Two dust filters in a wafer slide share one vacuum port, and a block on the deck must split the suction evenly between them within 20 l/min at up to -67 kPa, of which about -22 kPa is left at the port while air is drawn; 120 a year, clean room. From the port, a 2.5 mm hole sealed by a 3 x 1 mm O-ring, M3 screws come up through the deck 11 and 19 mm to the right, a 6 mm pipe to the far filter ends 12 mm right, 5.25 mm in front and 14 mm up, and the near filter's M5 stud screws up against a face 12 mm right, 31.5 mm behind and 5 mm up, with its hexagon 9.2 mm across corners, drawing from the right and changed from below. A pulley cowl rests 18 mm up with M3 screws 24 mm right, 15.5 and 35.5 mm behind, and the room is bounded by a cover 5 mm left, a pulley flange 31 mm right and a post 47 mm behind.

Left to themselves, the two filters would share the air by the resistance of their lines, and the near one would take more. Each branch therefore passes a 1.2 mm jet, much narrower than anything else in its way. With -22 kPa at the port I estimate 8 l/min through each, 16 in all, still to be tested.

The block is milled from 6061, 33.5 x 50.5 x 18 mm, and anodised. Its passages are straight drillings: one rises from the port to 14 mm, one crosses from the right face and one comes from the rear. The last two are closed with M4 and M5 plugs. The pipe's socket, 6.1 mm wide and 4 mm deep, lies in line with the rear drilling.

The O-ring's recess is 0.78 mm deep and squeezes the 1 mm cord by 22 per cent. Under the near filter's port a recess 14 mm wide and 5 mm high opens to the right, so air can reach the filter from the cowl. The right face stays 1 mm off the pulley flange.

CAD program (build123d, mm):

```python
"""Manifold. Carries both jets, the rear filter and the drive pulley's cowl. Origin: underside, on the port."""

from build123d import *

PITCH = {2: 0.4, 2.5: 0.45, 3: 0.5, 4: 0.7, 5: 0.8, 16: 1.5}
M3_DEPTH = 7
PORT_DEPTH = 4.8
PORT_Y = 198.5
DRILLING_D = 4.2
PLUG_THREAD = 6.5
RISE_X, RISE_D = -49, 2.5
SEAL_RECESS_D = 5.1
SEAL_RECESS = 0.78
MANIFOLD_X, MANIFOLD_Y, MANIFOLD_H = (-52.5, -19), (189.5, 240), 18
MANIFOLD_SCREWS = (-38, -30)
PASSAGE_D, PASSAGE_THREAD, PASSAGE_L = 3.3, 5.5, MANIFOLD_X[1] - RISE_X
SUCTION_X, SUCTION_Z, JET_D = -37, 14, 1.2  # each jet passes an estimated 8 l/min
PIPE_SOCKET = (6.1, 4)
FILTER_Y, FILTER_Z, FILTER_PORT, RECESS_W = (52, 230), 5, 6, 14  # far and near filter; the near one hangs in a recess of this block
DRIVE_COWL_SCREWS = [(-25, 214), (-25, 234)]
UP = (0, 0, 0)
DOWN = (180, 0, 0)
FRONT = (90, 0, 0)
REAR = (-90, 0, 0)
RIGHT = (0, 90, 0)
UNDER = (Align.CENTER, Align.CENTER, Align.MAX)


def spot(x, y, z, facing=UP):
    return Location((x, y, z), facing)


def slab(x, y, z, mode=Mode.ADD):
    """A box between the limits x, y and z."""
    with Locations((sum(x) / 2, sum(y) / 2, sum(z) / 2)):
        Box(abs(x[1] - x[0]), abs(y[1] - y[0]), abs(z[1] - z[0]), mode=mode)


def less(limits, origin):
    return tuple(v - origin for v in limits)


def around(places, origin, *z):
    """Places (x, y) on the deck as seen from a piece's origin, at the height z if one is given."""
    return [(x - origin[0], y - origin[1], *z) for x, y in places]


def bore(d, depth):
    """A flat-bottomed or through hole under each current location."""
    Cylinder(d / 2, depth, align=UNDER, mode=Mode.SUBTRACT)


def drilled(d, depth):
    """A blind hole with its drill point."""
    bore(d, depth)
    with Locations((0, 0, -depth)):
        Cone(0, d / 2, 0.3 * d, align=UNDER, mode=Mode.SUBTRACT)


def tapped(d, depth):
    """A blind thread, drilled three pitches deeper."""
    bore(d, depth)
    drilled(d - PITCH[d], depth + 3 * PITCH[d])


jets, well, (front, rear) = SUCTION_X - RISE_X, FILTER_Y[1] - PORT_Y, less(MANIFOLD_Y, PORT_Y)
with BuildPart() as manifold:
    slab(less(MANIFOLD_X, RISE_X), (front, rear), (0, MANIFOLD_H))
    with BuildSketch():  # the filter's recess opens into the cowl
        SlotCenterPoint((PASSAGE_L, well), (jets, well), RECESS_W)
    extrude(amount=FILTER_Z, mode=Mode.SUBTRACT)
    with Locations([spot(x - RISE_X, 0, 0, DOWN) for x in MANIFOLD_SCREWS] + around(DRIVE_COWL_SCREWS, (RISE_X, PORT_Y), MANIFOLD_H)):
        tapped(3, M3_DEPTH)
    with Locations(spot(0, 0, 0, DOWN)):
        bore(SEAL_RECESS_D, SEAL_RECESS)
        drilled(RISE_D, SUCTION_Z)
    with Locations(spot(PASSAGE_L, 0, SUCTION_Z, RIGHT)):  # cross passage, plugged at its mouth
        bore(4, PASSAGE_THREAD)
        drilled(PASSAGE_D, PASSAGE_L)
    with Locations(spot(jets, rear, SUCTION_Z, REAR)):  # long passage, plugged at its mouth
        bore(5, PLUG_THREAD)
        drilled(DRILLING_D, rear)
    with Locations(spot(jets, well, FILTER_Z, DOWN)):  # M5 port for the rear filter, and its jet
        bore(5, PORT_DEPTH)
        bore(DRILLING_D, FILTER_PORT)
        bore(JET_D, SUCTION_Z - FILTER_Z)
    with Locations(spot(jets, front, SUCTION_Z, FRONT)):  # the pipe's socket, and the front filter's jet
        bore(*PIPE_SOCKET)
        bore(JET_D, -front)

result = manifold.part
```
